Inside a robot's turret, cables rise through a fixed sleeve and go on into a corrugated conduit that turns with the turret. This part closes the gap between the two. Datum: the turning axis at the top face of the gear housing, which turns with the turret.

- Sleeve: Ø60, with its rim 12 mm above the face. It stands still.
- A lip seal round the sleeve lies flush in a Ø80 bore in the face and must be covered.
- Fixing: four M4 threads, 9 deep, on Ø91.
- Conduit: Ø54.5 outside, Ø47.5 bore, upright; its bend begins 85 mm above the face. Its end is to be bedded in sealant.
- A motor's flank stands 52 mm from the axis.
- The cables twist by ±170° inside and load the part with up to 2 N m.
- 200 a year.

Everything about this part is round, so it is turned from thick 6061 tube and then drilled, with no tooling.

The lower bell has a Ø72 bore, 18 mm high. It clears the fixed sleeve by 6 mm all round and ends 6 mm above its rim, yet overlaps the edge of the seal's Ø80 bore by 4 mm, so the seal can't climb out. Above the bell the bore narrows on a cone to 47 mm, close to the conduit's own, and the twisting cables meet a step of only 0.25 mm.

The top, at 85 mm, is a cuff with a Ø55 seat, 12 mm deep, for the conduit and its sealant.

The foot is Ø100 and 5 mm thick, which leaves 2 mm to the motor. The M4 heads just fit between its rim and the Ø80 bell. At 2 N m each screw takes 2 / (4 × 0.0455) = 11 N.

CAD program (OpenSCAD, mm):

```openscad
// Harness hood.

$fn = 180;
eps = 0.01;

LEAD = 0.5;  // lead-in chamfer
M4_CLEAR = 4.5;

HOUSING_TOP = 210;
HOOD_D = 100;
HOOD_FOOT = 5;
HOOD_BELL_D = 80;
HOOD_BELL_BORE = 72;
HOOD_FEET_CIRCLE = 91;
HOOD_FEET = [45, 135, 225, 315];
// the cuff at the top takes corrugated conduit NW48
CUFF_D = 64;
CUFF_SEAT = 55;
CUFF_DEPTH = 12;
CUFF_BORE = 47;
RIM_Z = 292;
BOW_Z = RIM_Z + 3;

// The point at a distance from a toward b.
function toward(a, b, distance) = a + (b - a) * distance / norm(b - a);

function radial(p) = [p[0] / 2, p[1]];

// The points of a turned profile of [diameter, z]; a third number chamfers that corner.
function corners(profile) =
    let (n = len(profile))
    [for (k = [0 : n - 1])
        let (p = profile[k], at = radial(p))
        each len(p) > 2
            ? [for (j = [k + n - 1, k + 1]) toward(at, radial(profile[j % n]), p[2])]
            : [at]];

module turned(profile) {
    rotate_extrude()
        polygon(corners(profile));
}

// Clearance holes down from the top of the foot.
module screw_holes(circle_d, angles, clear, depth) {
    for (a = angles)
        rotate([0, 0, a])
            translate([circle_d / 2, 0, -eps])
                cylinder(d = clear, h = depth + 2 * eps);
}

function cuff(top) = [
    [CUFF_D, top, LEAD],
    [CUFF_SEAT, top, 1],
    [CUFF_SEAT, top - CUFF_DEPTH],
    [CUFF_BORE, top - CUFF_DEPTH, LEAD]
];

HOOD_H = BOW_Z - HOUSING_TOP;
HARNESS_HOOD = [
    [HOOD_BELL_BORE, 0, LEAD],
    [HOOD_D, 0, LEAD],
    [HOOD_D, HOOD_FOOT, LEAD],
    [HOOD_BELL_D, HOOD_FOOT],
    [HOOD_BELL_D, 24],
    [CUFF_D, 32],
    each cuff(HOOD_H),
    [CUFF_BORE, 30, 2],
    [HOOD_BELL_BORE, 18]
];

module harness_hood() {
    difference() {
        turned(HARNESS_HOOD);
        screw_holes(HOOD_FEET_CIRCLE, HOOD_FEET, M4_CLEAR, HOOD_FOOT);
    }
}

harness_hood();
```
